Sealed body of a tethered pipe crawler, used in 5 m of water. 24 a year. In mm: x from the middle, y rearward, z up from the floor.
- Two gearmotors, 42 x 146: axes x ±24, z 82, from y 231 to 377. Their bracket hangs from M5 screws at x ±49, y 386, with 5 mm dowels at x ±12.
- Above them, a 116 x 284 board tray, 27 tall with plugs, on M3 screws at x ±53, y 240 and 345. Motor leads rise to it.
- Ahead of the tray, a video link: M3 at x -36, y 69 and 119. Behind it, a brake resistor that the hull must cool: M4 at x 13 and 43, y 433.
- Shaft housings, 58 diameter, each side at y 427, z 82; six M4 on 68.
- Track frames: M6 at y 185 and 285, z 58 and 104. Between their nuts 154 is free.
- Nose: M6 at x ±31, z 81 and 145, on a face at y 32. Below z 72 its chin reaches back to y 58.
- Side ports M16 x 1 at y 228, z 128.
- Rear: M20 tether socket, z 135; M10 tow eye, z 90, pulled with 2.2 kN; M16 camera; two M8 valves.
- Motors and boards must both be reachable.

Motors and boards are serviced from opposite sides, so the hull is a block with two bays and a 6 mm deck between them. The motors come out below, but their bracket's screws and their plugs are reached from above, so a motor change opens both covers. The motors' pinions also mesh with bevel wheels on the track shafts, and one bracket carries both motors, so both track frames come off and both shaft housings are drawn out before it can drop. It is milled from one billet of 6061, 148 x 444 x 109 mm. A welded box would add seams to seal, and 24 a year don't pay for a casting.

The side walls are 12 mm thick. Each cover's seal presses on their rims, with the M4 screws outside it. Beside the mounts, outside pockets 7 mm deep leave 5 mm of wall and save mass.

At the track mounts, inner ribs thicken the wall to 21 mm, so the 11 mm deep M6 threads stay blind and can't leak. A rear rib does the same for the tow eye: 29 mm of metal round a thread 19 mm deep. The pull gives 2200 / 58 = 38 MPa in the M10 eye.

The bays' inside corners have a 12 mm radius, so a stout cutter reaches the lower bay's full 69 mm.

CAD program (CadQuery, mm):

```python
"""Hull. Milled from one billet."""

from math import cos, radians, sin, tan
import cadquery as cq

SIDES = (1, -1)
PITCH = {2: 0.4, 2.5: 0.45, 3: 0.5, 4: 0.7, 5: 0.8, 6: 1, 8: 1.25, 10: 1.5, 12: 1, 16: 1.5, 20: 1.5}
CLEAR = {2: 2.4, 2.5: 2.9, 3: 3.4, 4: 4.5, 5: 5.5, 6: 6.6}
GROOVE = {1.5: (2, 1.15), 2: (2.65, 1.5)}  # width and depth for an O-ring's cord
NOSE_CHIN = (56, 35)
NOSE_STEP = 72
NOSE_SCREW_X, NOSE_SCREWS = 31, ((145, 11), (81, 22))  # height, and y of the head's seat
HULL_W, HULL_FRONT, HULL_REAR, HULL_BOTTOM, HULL_TOP = 148, 32, 476, 43, 152
BAY_W, BAY_R, BAY_REAR, UPPER_FRONT, LOWER_FRONT = 124, 12, 458, 60, 72
DECK_UNDER, DECK_TOP = 112, 118
RIB_Y, RIB_H, MOUNT_Z = (185, 285), 9, (58, 104)
SIDE_POCKETS, SIDE_POCKET_Z, SIDE_POCKET_DEPTH = ((80, 168), (202, 268), (302, 378)), (58, 106), 7
COVER_SCREW_X = 69
TOP_SCREWS = [(s * x, y) for s in SIDES for x, y in (*((COVER_SCREW_X, 80 + 64 * k) for k in range(7)), (19, 469))]
BOTTOM_SCREWS = [(s * x, y) for s in SIDES for x, y in ((22, 63), *((COVER_SCREW_X, 68 + 62 * k) for k in range(6)), (COVER_SCREW_X, 470), (22, 469))]
PORT_Z, PORT_X, TOW_Z = 135, 40, 90  # tether, rear camera, purge and relief valves, tow eye
PROBE_PORT = (228, 128)
PORT_THREAD = 16
DRIVE = (427, 82)
MOTOR_X = 24
MOTOR_FACE = 50
PINION_BACK = 32
BRACKET_T = MOTOR_FACE - PINION_BACK
BRACKET_SCREW_X = 49
BRACKET_DOWEL_X = 12
SIDE_BORE = 58
SIDE_PCD = 68
TRAY_SCREWS = [(s * 53, y) for s in SIDES for y in (240, 345)]
LEAD_PORT_Y = 240
LEAD_PORT_D = 20
VIDEO_AT, VIDEO_SCREWS = (-36, 94), ((0, 25), (0, -25))
RESISTOR_AT = (28, 433)
RESISTOR_SCREWS = ((15, 0), (-15, 0))


def polar(r, angle):
    return r * cos(radians(angle)), r * sin(radians(angle))


def circle_of(count, d):
    return [polar(d / 2, 360 * k / count) for k in range(count)]


def facing(origin, z_dir, x_dir):
    return cq.Workplane(cq.Plane(origin=origin, xDir=x_dir, normal=z_dir))


def under(z):
    """A face that looks down; its y runs the other way."""
    return facing((0, 0, z), (0, 0, -1), (1, 0, 0))


def flipped(spots):
    return [(x, -y) for x, y in spots]


def holes(face, spots, *steps, point=False, lead=0):
    """Stepped holes into a face. Each step is (diameter, depth), the widest first; a drill's point may end them."""
    section, depth = [(0, 0), (steps[0][0] / 2 + lead, 0)], lead
    for d, bottom in steps:
        section += [(d / 2, -depth), (d / 2, -bottom)]
        depth = bottom
    section.append((0, -depth - point * steps[-1][0] / 2 * tan(radians(20))))
    section = list(dict.fromkeys(section))
    cutter = cq.Workplane("XZ").polyline(section).close().revolve(360, (0, 0, 0), (0, 1, 0)).val()
    return face.pushPoints(spots).eachpoint(lambda loc: cutter.moved(loc), useLocalCoordinates=True)


def core(d):
    """The tap drill."""
    size = d - PITCH[d]
    return round(size + 0.001, 2 if size < 3 else 1)


def tapped(face, spots, d, depth):
    """Blind threads, drilled three pitches deeper."""
    return holes(face, spots, (d, depth), (core(d), depth + 3 * PITCH[d]), point=True)


def port_recess(face, spot, d):
    """Round a threaded port, for an O-ring of that bore and a 1.5 cord."""
    width, depth = GROOVE[1.5]
    return holes(face, [spot], (d + 2 * width, depth))


MOUNTS = [(y, z) for y in RIB_Y for z in MOUNT_Z]
BRACKET_Y = DRIVE[0] - MOTOR_FACE + BRACKET_T / 2


def upper_bay():
    return (
        cq.Workplane("XY", origin=(0, (UPPER_FRONT + BAY_REAR) / 2, DECK_TOP))
        .rect(BAY_W, BAY_REAR - UPPER_FRONT)
        .extrude(HULL_TOP - DECK_TOP)
        .edges("|Z")
        .fillet(BAY_R)
    )


def motor_bay():
    """Ribs in its walls take the track bolts and the tow eye."""
    x = BAY_W / 2
    half = [(x, LOWER_FRONT, BAY_R)]
    for y in RIB_Y:
        half += [(x, y - 24, BAY_R), (x - RIB_H, y - 9, 8), (x - RIB_H, y + 9, 8), (x, y + 24, BAY_R)]
    half += [(x, BAY_REAR, BAY_R), (26, BAY_REAR, BAY_R), (10, BAY_REAR - 11, 8)]
    corners = half + [(-x, y, r) for x, y, r in half[::-1]]
    bay = (
        cq.Workplane("XY", origin=(0, 0, HULL_BOTTOM))
        .polyline([(x, y) for x, y, _ in corners])
        .close()
        .extrude(DECK_UNDER - HULL_BOTTOM)
    )
    middle = (HULL_BOTTOM + DECK_UNDER) / 2
    for x, y, r in corners:
        bay = bay.edges(cq.selectors.NearestToPointSelector((x, y, middle))).fillet(r)
    return bay


front = facing((0, HULL_FRONT, 0), (0, -1, 0), (1, 0, 0))
rear = facing((0, HULL_REAR, 0), (0, 1, 0), (-1, 0, 0))
top = cq.Workplane("XY", origin=(0, 0, HULL_TOP))
chin = NOSE_CHIN[0] + 2.2

hull = (
    cq.Workplane("YZ")
    .polyline([(HULL_FRONT, HULL_TOP), (HULL_FRONT, NOSE_STEP + 0.2), (chin, NOSE_STEP + 0.2), (chin, HULL_BOTTOM),
               (HULL_REAR, HULL_BOTTOM), (HULL_REAR, HULL_TOP)])
    .close()
    .extrude(HULL_W / 2, both=True)
    .cut(upper_bay())
    .cut(motor_bay())
    .cut(tapped(top, TOP_SCREWS, 4, 7))
    .cut(tapped(under(HULL_BOTTOM), flipped(BOTTOM_SCREWS), 4, 8))
    .cut(tapped(front, [(s * NOSE_SCREW_X, z) for s in SIDES for z, _ in NOSE_SCREWS], 6, 16))
)

deck, thick = cq.Workplane("XY", origin=(0, 0, DECK_TOP)), DECK_TOP - DECK_UNDER
hull = (
    hull.cut(holes(deck, [(s * MOTOR_X, LEAD_PORT_Y) for s in SIDES], (LEAD_PORT_D, thick)))
    .cut(holes(deck, [(s * BRACKET_SCREW_X, BRACKET_Y) for s in SIDES], (CLEAR[5], thick)))
    .cut(holes(deck, [(s * BRACKET_DOWEL_X, BRACKET_Y) for s in SIDES], (5.02, thick)))
    .cut(tapped(deck, TRAY_SCREWS + [(VIDEO_AT[0] + x, VIDEO_AT[1] + y) for x, y in VIDEO_SCREWS], 3, thick + 1))
    .cut(holes(deck, [(RESISTOR_AT[0] + x, RESISTOR_AT[1] + y) for x, y in RESISTOR_SCREWS], (4, thick)))
)

for s in SIDES:
    side, wall = facing((s * HULL_W / 2, 0, 0), (s, 0, 0), (0, s, 0)), (HULL_W - BAY_W) / 2
    probe = (s * PROBE_PORT[0], PROBE_PORT[1])
    hull = (
        hull.cut(holes(side, [(s * DRIVE[0], DRIVE[1])], (SIDE_BORE, wall + 4), lead=1))
        .cut(tapped(side, [(s * DRIVE[0] + x, DRIVE[1] + y) for x, y in circle_of(6, SIDE_PCD)], 4, 7))
        .cut(tapped(side, [(s * y, z) for y, z in MOUNTS], 6, 11))
        .cut(holes(side, [probe], (PORT_THREAD, wall)))
        .cut(port_recess(side, probe, PORT_THREAD))
    )
    for y0, y1 in SIDE_POCKETS:
        z0, z1 = SIDE_POCKET_Z
        pocket = (
            side.center(s * (y0 + y1) / 2, (z0 + z1) / 2)
            .rect(y1 - y0, z1 - z0)
            .extrude(-SIDE_POCKET_DEPTH)
            .edges("|X")
            .fillet(BAY_R)
        )
        hull = hull.cut(pocket)

for x, z, d in ((0, PORT_Z, 20), (PORT_X, PORT_Z, 16), (-PORT_X, PORT_Z, 8), (-PORT_X, TOW_Z, 8)):
    hull = hull.cut(holes(rear, [(x, z)], (d, HULL_REAR - BAY_REAR)))
hull = hull.cut(tapped(rear, [(0, TOW_Z)], 10, 19))

result = hull
```
